On a spraying drone a level boom sticks out from an upright leg and carries a nozzle at its end. This part joins the two. Datum: the crossing of their axes, x outward along the boom.

- Leg: 35 mm tube, with a 12 mm window facing the boom.
- Boom: 18 mm tube, starting at x = 20 mm.
- A 6 mm hose runs down the leg and out through the boom.
- A metal hose guide sits in the boom's end, and its 11.8 mm nose reaches through into the leg's window. An M3 x 8 screw from the side, at x = 26 mm, holds guide and boom. The guide can stop this part from sliding or turning.
- Nozzle: 0.4 kg at x = 470 mm, with shocks of 5 g.
- No rattle in flight. Pesticide mist and sun.
- 1,000 a year.

A tee with two bores and a hose passage suits moulding at 1,000 a year, and PA6-GF30 stands the mist uncoated.

The collar is 52 mm tall and 40 mm across on the leg. The branch holds the boom over 38 mm, from its seat at x = 20 to x = 58. A 12 mm passage joins them for the guide's nose and the hose.

Moulded bores need play, here 0.25 mm, and play would rattle. So collar and branch are slit by 2 mm, each with an M3 pinch bolt through lugs. The guide does the holding, so the bolts only take up play and can be drawn up lightly.

A shock gives 20 N at the nozzle, 440 mm from where the slit begins. That is 8.6 N m, or about 13 MPa in the 23 mm branch. A 3 mm gusset supports its root from below. A small boss at x = 26 carries the guide screw's head.

CAD program (CadQuery, mm):

```python
"""Boom clamp. Origin where the boom's axis x meets the leg's; collar and branch are slit. The hose guide keys it, so its pinch bolts are drawn up lightly, to take up the play."""

import cadquery as cq

M3_CLEAR = 3.4
MOULD_PLAY = 0.25
TUBE_D = 35
SLIT = 2
BOOM_WINDOW_D = 12
TEE_D = 40
BOOM_D = 18
BRANCH_D, BRANCH_END, BRANCH_SEAT, COLLAR_Z = 23, 58, 20, (-30, 22)
COLLAR_PINCH, BRANCH_PINCH, PINCH_LUG_D, PINCH_LUG_W = (-22.5, -4), (50, -13.5), 8, 10
GUSSET, GUSSET_T = [(19, -10), (19, -26), (29, -14), (29, -10)], 3
GUIDE_SCREW_X = 26
GUIDE_BOSS = (7, 12.6)


def rod(d, start, end, along="z", at=(0, 0)):
    """A round boss or hole from start to end along an axis, at the two other coordinates."""
    a, b = at
    plane, origin, sign = {
        "x": ("YZ", (start, a, b), 1),
        "y": ("XZ", (a, start, b), -1),
        "z": ("XY", (a, b, start), 1),
    }[along]
    return cq.Workplane(plane, origin=origin).circle(d / 2).extrude(sign * (end - start))


def block(x, y, z):
    """A box between two values on each axis."""
    size = [b - a for a, b in (x, y, z)]
    return cq.Workplane("XY", origin=(x[0], y[0], z[0])).box(*size, centered=False)


def boom_clamp_outside():
    collar_lug = (
        cq.Workplane("XZ")
        .center(COLLAR_PINCH[0] + 3, COLLAR_PINCH[1])
        .slot2D(6 + PINCH_LUG_D, PINCH_LUG_D)
        .extrude(PINCH_LUG_W / 2, both=True)
    )
    branch_lug = (
        cq.Workplane("XZ")
        .center(BRANCH_PINCH[0], BRANCH_PINCH[1] + 3)
        .slot2D(6 + PINCH_LUG_D, PINCH_LUG_D, 90)
        .extrude(PINCH_LUG_W / 2, both=True)
    )
    gusset = cq.Workplane("XZ").polyline(GUSSET).close().extrude(GUSSET_T / 2, both=True)
    return (
        rod(TEE_D, *COLLAR_Z)
        .union(rod(BRANCH_D, 0, BRANCH_END, "x"))
        .union(collar_lug)
        .union(branch_lug)
        .union(gusset)
        .union(rod(GUIDE_BOSS[0], 0, GUIDE_BOSS[1], "y", (GUIDE_SCREW_X, 0)))
    )


BRANCH_SLIT_X = 30

part = (
    boom_clamp_outside()
    .cut(rod(TUBE_D + MOULD_PLAY, *COLLAR_Z))
    .cut(rod(BOOM_D + MOULD_PLAY, BRANCH_SEAT, BRANCH_END, "x"))
    .cut(rod(BOOM_WINDOW_D, 0, BRANCH_SEAT, "x"))
    .cut(block((-TEE_D, 0), (-SLIT / 2, SLIT / 2), COLLAR_Z))
    .cut(block((BRANCH_SLIT_X, BRANCH_END), (-SLIT / 2, SLIT / 2), (-BRANCH_D, 0)))
)
for place in (COLLAR_PINCH, BRANCH_PINCH):
    part = part.cut(rod(M3_CLEAR, -PINCH_LUG_W, PINCH_LUG_W, "y", place))
part = part.cut(rod(M3_CLEAR, 0, BRANCH_D, "y", (GUIDE_SCREW_X, 0)))

result = part
```
